Three sealed motors stand out of the back of a robot's elbow housing, and a hood shields them and their cables from sparks and knocks; it needn't be watertight, must come off for service, and 1,500 are needed a year. Measured from the housing's rear face and the forearm axis, the motors reach 206 mm back, 82 mm to each side, 100 mm up and 61 mm down, and three posts with M5 threads end 200 mm back at 42 mm left and 107 mm up, 200 mm back at 74 mm right and 25 mm down, and 220 mm back at 42 mm right and 107 mm up. Angled cable plugs sit on the motors' rear ends. Lower than 45 mm below the axis, the housing stands up to 5 mm out behind its rear face. The lower arm swings past 96 mm to the right, and a second hood lies from 93 mm to the left and from 70 mm below the axis. On the right half a round reducer drum reaches 112 mm from the elbow axis, which lies 89 mm back and 175 mm below the forearm axis. A web whose top lies 65 mm below the forearm axis joins the drum to the housing, and the cables come up beside them, some 50 mm back.

Sparks call for a flame-retardant plastic, and 1,500 a year pays for a mould, so the hood is injection-moulded in PC-ABS V0 with a 3 mm wall.

It is a deep cup, 184 mm wide at its mouth and 257 mm long, which leaves 48 mm behind the longest motor for the plugs. The sides lean in 1° so that it leaves the mould, and still clear the motors at their far ends, by 1.4 mm at the tightest place, under the lowest one. At 92 mm from the middle it passes the lower arm with 4 mm to spare.

The posts end short of the rear wall. A scoop leads in to each one, so the three M5 screws sit sunk and a short screw reaches. Inside corners are rounded, mostly 1.6 mm.

The opening for drum and cables reaches up to 48 mm below the axis at the mouth, runs 139 mm back and clears the drum by 7 mm and its web by 12 mm. Its edges lean 3°, where the two mould halves shut against each other. Lower than 44 mm below the axis the whole mouth is cut back 7 mm, to clear the housing's step. A shallow finger recess on one shoulder helps to pull the hood off, and needs a slide in the mould.

CAD program (FreeCAD, mm):

```python
"""Hood.

x points forward, y to the left and z up, from the elbow axis.
The housing's rear face lies at x = 89, and the forearm axis at y = 0, z = 175.
"""

import math
import FreeCAD as App
import Part
from FreeCAD import Vector

X, Y, Z = Vector(1, 0, 0), Vector(0, 1, 0), Vector(0, 0, 1)
DOWN = App.Rotation(X, 180)
BACKWARD = App.Rotation(Y, 90) * DOWN
LEFT = App.Rotation(X, -90)

CLEAR = {3: 3.4, 4: 4.5, 5: 5.5, 6: 6.6, 8: 9, 10: 11, 12: 13.5, 14: 15.5, 16: 18.5}
CASE_HALF, CASE_HIGH, CASE_CORNER = 92, 296, 42
CASE_REAR = 89
REAR_FACE_LOW = 130
HOOD_WALL, HOOD_REAR, HOOD_LOW = 3, -168, 106
HOOD_FILLET, SHUT_OFF = 1.6, 3  # inside corners; lean of the openings' edges, along which the mould shuts
HOOD_POSTS = [App.Placement(Vector(CASE_REAR, y, z), BACKWARD * App.Rotation(Z, way)) for y, z, way in ((42, 282, 180), (-74, 150, 90), (-42, 282, 180))]  # x points to the hood's skin
POST_LENGTH, LONG_POST_LENGTH = 200, 220  # the long one reaches past the longest motor
HOOD_SEATS = list(zip(HOOD_POSTS, (POST_LENGTH, POST_LENGTH, LONG_POST_LENGTH)))
HOOD_NOTCHES = [(-50, -1, 127, 9), (82, 110, REAR_FACE_LOW + 1, 2)]  # rear, left side, top and corner of the openings for drum and cables and for the housing's step
HOOD_THUMB = App.Placement(Vector(48, 0, 274), LEFT)
REAR_PLANE = App.Placement(Vector(CASE_REAR, 0, 0), App.Rotation(Vector(1, 1, 1), 120))  # x along y, y along z


def outline(u0, u1, v0, v1, radii, height):
    """A rounded rectangle; the radii run anticlockwise from corner (u0, v0)."""
    a, b, c, d = radii
    arcs = [
        Part.makeCircle(a, Vector(u0 + a, v0 + a, height), Z, 180, 270),
        Part.makeCircle(b, Vector(u1 - b, v0 + b, height), Z, 270, 360),
        Part.makeCircle(c, Vector(u1 - c, v1 - c, height), Z, 0, 90),
        Part.makeCircle(d, Vector(u0 + d, v1 - d, height), Z, 90, 180),
    ]
    edges = []
    for i, arc in enumerate(arcs):
        edges.append(Part.makeLine(arcs[i - 1].Vertexes[-1].Point, arc.Vertexes[0].Point))
        edges.append(arc)
    return Part.Wire(edges)


def tapered(place, u0, u1, v0, v1, radii, depth, taper):
    """A rounded block that narrows by the taper angle on all sides."""
    lean = abs(depth) * math.tan(math.radians(taper))
    start = outline(u0, u1, v0, v1, radii, 0)
    end = outline(u0 + lean, u1 - lean, v0 + lean, v1 - lean, [r - lean for r in radii], depth)
    block = Part.makeLoft([start, end], True, True)
    block.Placement = place
    return block


def edges_at(shape, x):
    return [e for e in shape.Edges if abs(e.CenterOfMass.x - x) < 0.001]


def meeting_edges(combined, *shapes):
    """The edges of combined that lie on the skins of all the shapes."""
    edges = []
    for edge in combined.Edges:
        middle = Part.Vertex(edge.valueAt((edge.FirstParameter + edge.LastParameter) / 2))
        if all(shape.Shells[0].distToShape(middle)[0] < 0.01 for shape in shapes):
            edges.append(edge)
    return edges


def hood_block(inset=0):
    y, top, corner = CASE_HALF - inset, CASE_HIGH - inset, CASE_CORNER - inset
    low_corner = 14 - inset
    return tapered(REAR_PLANE, -y, y, HOOD_LOW + inset, top, (low_corner, low_corner, corner, corner), HOOD_REAR - CASE_REAR + inset, 1)


def hood_body(inset=0):
    """The hood's skin, or with an inset the room inside it; a scoop leads to each screw."""
    body = hood_block(inset)
    body = body.makeFillet(9 - inset, edges_at(body, HOOD_REAR + inset))
    for post, length in HOOD_SEATS:
        mouth = post * App.Placement(Vector(0, 0, CASE_REAR - HOOD_REAR + 3), DOWN)
        depth = CASE_REAR - HOOD_REAR + 3 - length - HOOD_WALL + inset
        scoop = tapered(mouth, -13 - inset, 50, -14 - inset, 14 + inset, [12 + inset] * 4, depth, 3)
        scoop = scoop.makeFillet(HOOD_FILLET + inset, edges_at(scoop, mouth.Base.x + depth))
        whole = body
        body = whole.cut(scoop)
        if inset:
            body = body.makeFillet(HOOD_FILLET, meeting_edges(body, whole, scoop))
    return body


def hood_notch(rear, near, top, corner):
    return tapered(REAR_PLANE, -110, near, 90, top, [corner] * 4, rear - CASE_REAR, SHUT_OFF)


def hood_thumb():
    """The shallow finger recess on the left shoulder."""
    place = HOOD_THUMB * App.Placement(Vector(0, 0, 110), DOWN)
    thumb = tapered(place, -20, 17, -13, 13, (12, 3, 3, 12), 50, 2)
    return thumb.cut(hood_block(1.2))


hood = hood_body()
for tool in [hood_body(HOOD_WALL), *[hood_notch(*notch) for notch in HOOD_NOTCHES], hood_thumb()]:
    hood = hood.cut(tool)
for post, length in HOOD_SEATS:
    seat = post.multVec(Vector(0, 0, length))
    hood = hood.cut(Part.makeCylinder(CLEAR[5] / 2, HOOD_WALL, seat, Vector(-1, 0, 0)))

result = hood
Part.show(result)
```
